In a crawler's side frame, the front idler slides fore and aft on two blocks, one near each wall, and this part guides their edges on one level, above or below. The walls' inner faces are 154 mm apart. Measured from the front face of a 12 mm cross plate behind the idler, the idler's axis lies 242.5 mm forward and can move 40 mm back; at this level its middle ridge comes to within 106 mm of the datum, and its 86 mm wide tread to within 117 mm, before it moves. The blocks are 20 mm thick, centred 65 mm from the middle, and the wheel's hub is 90 mm wide. Notches in the cross plate accept 20 mm of material beside each wall. A kerb presses 8.2 kN on each block, and 9 kN can push the idler sideways and spread the walls. Mud must fall through. 480 a year.

Two separate strips would guide the blocks but do nothing against the sideways push. I join them behind the wheel into a horseshoe, laser cut from 12 mm S355 and welded to both walls, so the frame's nose can't spread freely.

Each arm is 28 mm wide. It covers the whole thickness of the block and leaves 4 mm beside the hub. The bridge is 55 mm deep, with 35 mm radii in its inner corners. Its edge lies 51 mm behind the ridge. After the idler has moved back 40 mm, 11 mm remain there and about 4 mm between the tread's edges and the corner radii. The space between the arms stays open for mud.

The block presses 12 mm from the wall. If only 60 mm of rail carries the 8.2 kN, the stress is 8,200 × 12 / (60 × 12² / 6) = 68 MPa.

Two ears, 20 mm wide and 12 mm long, drop into the cross plate's notches and set the rail's height before welding.

The part in CadQuery (millimetres):

```python
"""Idler rail. Both rails of one level, bridged behind the idler so that the nose can't spread; its ears, behind x = 0, lie in the cross plate's notches"""

import cadquery as cq

FRAME_W = 170
FRAME_T = 8
FRAME_IN = FRAME_W / 2 - FRAME_T
RAIL_W = 28
RAIL_T = 12
RAIL_FROM = -812
RAIL_BRIDGE = 55
RAIL_ROOT = 35
RAIL_EAR = 20
ARCH_X = -517
ARCH_T = 12


def both_ends(points):
    """Adds the mirror image, in the second coordinate, of a run of points."""
    return [*points, *[(a, -b) for a, b in reversed(points)]]


nose, edge, ear = RAIL_FROM - ARCH_X, FRAME_IN - RAIL_W, FRAME_IN - RAIL_EAR
rail = (
    cq.Workplane("XY")
    .polyline(both_ends([(-RAIL_BRIDGE, edge), (nose + 10, edge), (nose, edge + 5), (nose, FRAME_IN), (ARCH_T, FRAME_IN), (ARCH_T, ear), (0, ear)]))
    .close()
    .extrude(RAIL_T)
    .edges("|Z")
    .filter(lambda e: abs(e.Center().x + RAIL_BRIDGE) < 0.01)
    .fillet(RAIL_ROOT)
)

result = rail
```
